- Job: hold a safety scanner upside down at the root of a truck's leg, and shield it from above.
- Datum: the scanner's vertical axis; x runs to the truck's rear, y outward; sizes in mm.
- Scanner: body 100 x 100, hanging 150 down, with M6 threads 14 deep at y ±30.
- Inboard, an upright frame plate has its face at y -65 and runs rearward from x -20.
- Behind, a steel block 120 wide, from x 55 to 120, has its top level with the scanner's top.
- Left and right legs both need one: 600 a year.
- Somebody will step on it: 1 kN at the front edge.
- Forklift traffic indoors; knocks are common.

A flat plate is enough here, because block and frame plate already offer two edges to weld to. I cut it by laser from 12 mm S355, 178 x 130 mm. It ends flush with the block's rear face and reaches 8 mm past the scanner in front and 15 mm at the outer side, so a knock meets steel first.

Stepped on at the front edge, it bends over the block's edge, 113 mm back. 1 kN gives 113 N·m on a section 130 x 12 mm, or 36 MPa, even with no help from the weld along the frame plate.

Two 6.6 mm holes let M6 x 20 screws in from above, with 8 mm in the scanner's threads. The holes lie evenly about the middle, so one piece serves both legs.

The part in CadQuery (millimetres):

```python
"""Scanner hood."""

import cadquery as cq

CLEAR = {4: 4.5, 5: 5.5, 6: 6.6, 8: 9, 10: 11, 12: 13.5, 16: 17.5}  # clearance holes for screws
WALL_T = 12
ROOT_X1 = 470
SCANNER_SCREWS = ((0, -30), (0, 30))
LEG_SCANNER = (350, 605)

hood = (
    cq.Workplane("XY")
    .moveTo(-58, -65)
    .lineTo(ROOT_X1 - LEG_SCANNER[0], -65)
    .lineTo(ROOT_X1 - LEG_SCANNER[0], 65)
    .lineTo(-58, 65)
    .close()
    .pushPoints(SCANNER_SCREWS)
    .circle(CLEAR[6] / 2)
    .extrude(WALL_T)
)

result = hood
```
